Job: hold the barrel of a 50 mL syringe upright while its plunger is driven.

Positions are from the lead screw's axis:
- the 8 mm screw turns freely through the piece;
- two 8 mm guide rods stand 30 mm to either side, and the piece must stay at any height set on them;
- the syringe's axis is 28 mm in front. Its barrel is 30 mm across, its flange 46 x 32 x 2 mm with 14 mm corners;
- the carriage above lets a thin key through at 19.9 mm to either side and 20.9 in front.

Dosing presses the flange down with up to 120 N. Filling lifts it with 77 N, and it must not shift, since that would spoil the dose. The syringe comes out to the front while the holder stays set on its rods. Quantity: 20 a year.

Two slit bores grip the rods, each closed by an M3 screw and a trapped nut, so the height is free. Printed flat in PETG, the jaws bend along the layers and not across them.

The front edge ends 2 mm past the barrel's axis and the cradle widens toward it, so the syringe slides straight in. Its flange enters a slot 3 mm high with 1 mm chamfers. Below the slot, 8 mm of plastic takes the 120 N.

Against lifting, holes for two threaded inserts go through the 4 mm roof, right under the key's way in. Their set screws hold the flange down. The lift acts 7 mm in front of them and tips the flange on its rear edge, so each bears up to 77 x 16 / 8.9 / 2 = 69 N. They press 2 mm inside the flange's rear corners, where the slot's wall follows the rim and supports the roof. The roof is still the weak spot: overtightened screws would split it along its layers, so they are only nipped up.

The lead screw passes through a 9 mm hole.

CAD program (build123d, mm):

```python
"""Large barrel holder."""

import math
from build123d import *

UP = (0, 0, 1)
DOWN = (0, 0, -1)
RIGHT = (1, 0, 0)
LEFT = (-1, 0, 0)
SIDES = (-1, 1)
LEAD_IN = 0.5
PUSH_FIT = 0.2
M3_CLEAR = 3.4
NUT_FLATS, NUT_HIGH = 5.5, 2.4  # ISO 4032 M3
NUT_SLOT, NUT_GAP = NUT_FLATS + 0.3, NUT_HIGH + 0.2
SLIT = 1.2
INSERT_D, INSERT_L = 4, 4  # heat-set insert M3
TOP_RAIL = 612
SYRINGE_OUT = 28
ROD_D = 8
ROD_X = 30
CLAMP_SCREW = 9
SCREW_D = 8
HOLDER_W, HOLDER_T, HOLDER_REAR, HOLDER_SIDE, HOLDER_FRONT = 75, 15, 14, 9, 30
SLIT_NUT, SLIT_SCREW_END = 24.6, 19.5  # the nut's face and the hole's end, in the slit clamps
FLANGE_AT = 8
SYRINGE_SLOT, SLOT_MOUTH = 3, 1  # height of the flange's slot, and the chamfer on its lips
FLANGE_SET_IN = 2
FLANGE_SET_ANGLE = 25
LONG = dict(rail=TOP_RAIL, rod=400, screw=200, holder=408.5, sensor=559, collar=548, empty=437, barrel=30, bore=28, cone=3.5, flange=(46, 32),
            nose=52, pad=31, neck=22, notch=18, piston=9.5, ml=50, amps=1.1, rated=100, peak=120, bar=2)


def at(x, y, z, way=UP, across=None):
    """A place whose z axis points along way."""
    return Plane((x, y, z), x_dir=across or (UP if way in (LEFT, RIGHT) else RIGHT), z_dir=way).location


def block(x0, x1, y0, y1, z0, z1, mode=Mode.ADD):
    with Locations(((x0 + x1) / 2, (y0 + y1) / 2, (z0 + z1) / 2)):
        Box(abs(x1 - x0), abs(y1 - y0), abs(z1 - z0), mode=mode)


def pocket(*sizes):
    block(*sizes, mode=Mode.SUBTRACT)


def post(place, d, length, mode=Mode.ADD):
    with Locations(place):
        Cylinder(d / 2, length, align=(Align.CENTER, Align.CENTER, Align.MIN), mode=mode)


def taper(place, d0, d1, length, mode=Mode.ADD):
    with Locations(place):
        Cone(d0 / 2, d1 / 2, length, align=(Align.CENTER, Align.CENTER, Align.MIN), mode=mode)


def hole(place, d, depth, lead=0, far_lead=0):
    """A hole along the place's z axis, with lead-in chamfers."""
    post(place, d, depth, Mode.SUBTRACT)
    if lead:
        taper(place, d + 2 * lead, d, lead, Mode.SUBTRACT)
    if far_lead:
        taper(place * Pos(0, 0, depth - far_lead), d, d + 2 * far_lead, far_lead, Mode.SUBTRACT)


def outline(points, plane=Plane.XY, radius=0):
    with BuildSketch(plane) as sketch:
        Polygon(*points, align=None)
        if radius:
            fillet(sketch.vertices(), radius)
    return sketch.sketch


def mirrored(points):
    """The right half of an outline, closed by its mirror image."""
    return [*points, *[(-x, y) for x, y in reversed(points)]]


def slot_mouth(half, front, floor):
    """Chamfers both lips of a syringe slot that opens to the front."""
    c, roof = SLOT_MOUTH, floor + SYRINGE_SLOT
    extrude(outline([(front, floor - c), (front + c, floor), (front + c, roof), (front, roof + c)], Plane.YZ), half, both=True, mode=Mode.SUBTRACT)


def slit_clamp(side, half, rear, screw_y, high):
    """Slits a bore on a rod's axis to the rear, and crosses the slit with a screw hole and a trapped nut."""
    pocket(side * ROD_X - SLIT / 2, side * ROD_X + SLIT / 2, 0, rear, 0, high)
    hole(at(side * half, screw_y, high / 2, (-side, 0, 0)), M3_CLEAR, half - SLIT_SCREW_END)
    pocket(side * SLIT_NUT, side * (SLIT_NUT - NUT_GAP), screw_y - 3.3, rear, (high - NUT_SLOT) / 2, (high + NUT_SLOT) / 2)


def flange_corner(kind):
    return kind["flange"][1] / 2 - 2


def flange_sets(kind):
    """Just inside the rim of the flange's rear corners, where the slot's wall is thick and curves round behind the screw."""
    (wide, deep), r, angle = kind["flange"], flange_corner(kind), math.radians(FLANGE_SET_ANGLE)
    x, y = wide / 2 - r + (r - FLANGE_SET_IN) * math.cos(angle), deep / 2 - r + (r - FLANGE_SET_IN) * math.sin(angle)
    return [(s * x, y - SYRINGE_OUT) for s in SIDES]


kind = LONG

w, r, front, (flange_w, flange_d) = HOLDER_W / 2, kind["barrel"] / 2 + 0.15, -HOLDER_FRONT, kind["flange"]
with BuildPart() as part:
    extrude(outline(mirrored([(w, HOLDER_REAR), (w, -HOLDER_SIDE), (kind["nose"] / 2, front)]), radius=1.5), HOLDER_T, dir=UP)
    hole(at(0, -SYRINGE_OUT, 0), 2 * r, HOLDER_T)
    extrude(outline(mirrored([(r, -SYRINGE_OUT), (r + 1, front)])), HOLDER_T, dir=UP, mode=Mode.SUBTRACT)
    with BuildSketch(Plane.XY.offset(FLANGE_AT)):
        with Locations((0, -SYRINGE_OUT - 5)):
            RectangleRounded(flange_w + 0.6, flange_d + 10.6, flange_corner(kind) + 0.3)  # the wall follows the flange's rim, to carry the roof
    extrude(amount=SYRINGE_SLOT, mode=Mode.SUBTRACT)
    slot_mouth(flange_w / 2 + 0.3, front, FLANGE_AT)
    for x, y in flange_sets(kind):
        hole(at(x, y, HOLDER_T, DOWN), INSERT_D, INSERT_L)
    hole(at(0, 0, 0), SCREW_D + 1, HOLDER_T, LEAD_IN, LEAD_IN)  # the lead screw passes
    for s in SIDES:
        hole(at(s * ROD_X, 0, 0), ROD_D + PUSH_FIT / 2, HOLDER_T, LEAD_IN, LEAD_IN)
        slit_clamp(s, w, HOLDER_REAR, CLAMP_SCREW, HOLDER_T)

result = part.part
```
